One part, used in two places, has to keep a desktop switch from sliding back, tipping or rattling on a steel floor. Each kit takes four, so 8,000 a year.

The case is 30 mm high (±0.5) and stands on the floor. Distances are from the M4 stud that each retainer goes on, which rises 8.5 mm from the floor. Behind the switch, the case's back is 12 mm ahead of the stud, give or take 2 mm, and must be held without play. The floor ends 16.5 mm behind that stud. Beside the switch, the case is 14.6 mm away; a guide tab 6.5 mm high stands between, its near face 12.5 mm from the stud.

A foam pad, 28 x 15 x 3 mm, goes between this part and the lid, squeezed by about a third. Plugging in pushes the rear one with 66 N, 14.6 mm above the floor. There is 40 mm of height. Indoors.

A Z-shaped strip does both jobs: the upright stops the case's back and the toe presses the lid. At 8,000 a year a progressive die pays, so it is stamped and folded from 1.5 mm DC01, then tumbled and powder coated.

The toe's underside is 32 mm above the floor. Over a 30 mm case that squeezes the pad to 2 mm, and the height tolerance changes this by only 0.5 mm. The toe reaches 18 mm forward, enough for the pad in both places.

The foot's slot is 4.5 mm wide with 6 mm of travel, centred 12 mm behind the upright's face. It takes up ±3 mm of case depth, and beside the switch the upright clears the guide tab by 0.5 mm.

The width is 30 mm. Across the slot, the push gives 66 x 14.6 / (25.5 x 1.5² / 6) = 101 MPa, under DC01's 140 MPa minimum yield.

The part in FreeCAD (millimetres):

```python
"""Retainer. The origin is on the floor, in the middle of the upright's face; the case lies toward -y, the stud at y = SLOT_Y."""

import FreeCAD as App
import Part
from FreeCAD import Vector

T, BEND_R = 1.5, 1.3
CORNER_R = 1.5
SWITCH_H = 30
SLOT_W, SLOT_Y, SLOT_TRAVEL, FOOT = 4.5, 12, 6, 22  # the slotted foot
RETAINER_W, RETAINER_TOE = 30, 18
PAD = (28, 15, 3)
PAD_SQUEEZE = 1
TOE_Z = SWITCH_H + PAD[2] - PAD_SQUEEZE

profile = [
    Vector(-RETAINER_W / 2, y, z)
    for y, z in (
        (FOOT, 0), (0, 0), (0, TOE_Z), (-RETAINER_TOE, TOE_Z),
        (-RETAINER_TOE, TOE_Z + T), (T, TOE_Z + T), (T, T), (FOOT, T),
    )
]
retainer = Part.Face(Part.makePolygon(profile + profile[:1])).extrude(Vector(RETAINER_W, 0, 0))

# square bends, inside and outside
for y, z, radius in (
    (T, T, BEND_R),
    (0, 0, BEND_R + T),
    (0, TOE_Z, BEND_R),
    (T, TOE_Z + T, BEND_R + T),
):
    corner = Vector(0, y, z)
    bend = min(retainer.Edges, key=lambda e: e.CenterOfMass.distanceToPoint(corner))
    retainer = retainer.makeFillet(radius, [bend])

# the upright edges at the tips of the toe and the foot
corners = [
    e for e in retainer.Edges
    if abs(e.CenterOfMass.x) > RETAINER_W / 2 - 0.01
    and (e.CenterOfMass.y < -RETAINER_TOE + 0.01 or e.CenterOfMass.y > FOOT - 0.01)
]
retainer = retainer.makeFillet(CORNER_R, corners)

r = SLOT_W / 2
y0, y1 = SLOT_Y - SLOT_TRAVEL / 2, SLOT_Y + SLOT_TRAVEL / 2
outline = Part.Wire([
    Part.LineSegment(Vector(r, y0, 0), Vector(r, y1, 0)).toShape(),
    Part.Arc(Vector(r, y1, 0), Vector(0, y1 + r, 0), Vector(-r, y1, 0)).toShape(),
    Part.LineSegment(Vector(-r, y1, 0), Vector(-r, y0, 0)).toShape(),
    Part.Arc(Vector(-r, y0, 0), Vector(0, y0 - r, 0), Vector(r, y0, 0)).toShape(),
])
slot = Part.Face(outline).extrude(Vector(0, 0, T))

result = retainer.cut(slot)
Part.show(result)
```
